An electric motor glider of 1.25 kg is driven by one propeller, turned directly by its motor behind the wing.

- Motor: 0.13 N m at 12,000 rpm; on a freshly charged pack, 12.6 V, it can reach 17,600 rpm unloaded.
- The propeller pushes: the shaft points aft and turns clockwise seen from behind.
- The blades should still pull at an air speed approaching 20 m/s.
- Seat: a 5 mm stud, 18 mm long, on a shoulder 12 mm across. A washer and locknut take up to 7.8 mm of it.
- The tail boom passes 110 mm from the shaft's axis in the plane of the blades; stay at least 5 mm clear.
- It may touch grass on landing. Owners replace it themselves, so it must be cheap.
- 12,000 a year, plus spares.

At 200 rev/s, reaching 20 m/s takes a pitch of about 100 mm; I use 102. The boom allows a radius of 105 mm, and 101.5 keeps more than 8 mm clear.

Two fixed blades and the hub are one injection moulding in glass-filled nylon, which is stiff, tough in grass and cheap. The mould opens along the shaft.

Chord is widest at 36 mm radius, 22 mm, and narrows to 6 at the tip. Thickness falls from 4 to 1 mm, so the mass stays near the hub. A blade weighs about 3.6 g, centred at 44 mm. At 17,600 rpm it pulls 0.0036 × 0.044 × 1843² = 538 N. Over the 29 mm² root that is 19 MPa. The sections are arched by 4 percent of the chord for lift.

The hub is 13 mm across and 8 long, which leaves the nut its full thread. Its bore is drilled to 5.1 mm to centre on the stud.

CAD program (CadQuery, mm):

```python
"""Propeller. It stands on the shoulder at z = 0, and z points aft along the shaft."""

import math
import cadquery as cq

PROP_HUB = 13
PROP_BORE = 5.1
PROP_HUB_LENGTH = 8
PROP_PITCH = 102
CAMBER = 0.04  # of the blades, as a share of the chord
BLADE = [(3.5, 9, 4, 0), (8, 10.5, 4, 0.1), (14, 13, 3.6, 0.62), (22, 17.5, 3, 0.95), (36, 22, 2.5, 1), (52, 21, 2.1, 1), (72, 16.5, 1.7, 1), (90, 11, 1.3, 1), (101.5, 6, 1, 1)]


def eased(rows, count, weight=1.0):
    """Sections at even steps, on curves that pass through the rows and never overshoot them."""
    steps = [math.hypot(b[0] - a[0], weight * max(abs(v - u) for u, v in zip(a[1:], b[1:]))) for a, b in zip(rows, rows[1:])]
    rates = [[(v - u) / h for u, v in zip(a, b)] for a, b, h in zip(rows, rows[1:], steps)]
    slopes = [rates[0], *([2 * p * q / (p + q) if p * q > 0 else 0 for p, q in zip(a, b)] for a, b in zip(rates, rates[1:])), rates[-1]]
    out = []
    for i in range(count):
        s, k = i * sum(steps) / (count - 1), 0
        while k < len(steps) - 1 and s > steps[k]:
            s, k = s - steps[k], k + 1
        t, h = s / steps[k], steps[k]
        out.append([(1 + 2 * t) * (1 - t) ** 2 * a + t * (1 - t) ** 2 * h * p + t * t * (3 - 2 * t) * b + t * t * (t - 1) * h * q
                    for a, b, p, q in zip(rows[k], rows[k + 1], slopes[k], slopes[k + 1])])
    return out


def mean_line(u):
    """How far a blade's section is arched at a share of its chord, as a share of the chord."""
    return CAMBER * (1 - ((u - 0.4) / (0.4 if u < 0.4 else 0.6)) ** 2)


def blade_foil(plane, chord, thick, edge=0.6):
    """A four-digit section along the plane's x, arched toward -y, the way of the thrust."""
    half = lambda u: 5 * thick * (0.2969 * u ** 0.5 - 0.126 * u - 0.3516 * u * u + 0.2843 * u ** 3 - 0.1036 * u ** 4) + edge / 2 * u ** 3
    shares = [1 - math.cos(k * math.pi / 16) for k in range(9)]
    sides = [
        cq.Edge.makeSpline(
            [plane.toWorldCoords((chord * (u - 0.5), way * half(u) - chord * mean_line(u), 0)) for u in shares],
            parameters=list(range(9)),
        )
        for way in (1, -1)
    ]
    return cq.Wire.assembleEdges([*sides, cq.Edge.makeLine(sides[0].endPoint(), sides[1].endPoint())])


def blade_plane(radius, twist):
    """The chord line's frame at a radius; x runs from the leading to the trailing edge."""
    angle = twist * math.atan(PROP_PITCH / (2 * math.pi * radius))
    return cq.Plane(origin=(radius, 0, PROP_HUB_LENGTH / 2), xDir=(0, math.cos(angle), math.sin(angle)), normal=(1, 0, 0))


def blade_sections():
    return [(blade_plane(r, twist), chord, thick) for r, chord, thick, twist in eased(BLADE, 18)]


def moulded_propeller():
    blade = cq.Workplane(obj=cq.Solid.makeLoft([blade_foil(plane, chord, thick) for plane, chord, thick in blade_sections()]))
    return (
        cq.Workplane("XY", origin=(0, 0, PROP_HUB_LENGTH / 2))
        .circle(PROP_HUB / 2)
        .extrude(PROP_HUB_LENGTH / 2, both=True, taper=2)
        .union(blade)
        .union(blade.rotate((0, 0, 0), (0, 0, 1), 180))
    )


blank = moulded_propeller()
bore = cq.Workplane("XY", origin=(0, 0, -2)).circle(PROP_BORE / 2).extrude(PROP_HUB_LENGTH + 4)  # on an M5 stud

result = blank.cut(bore)
```
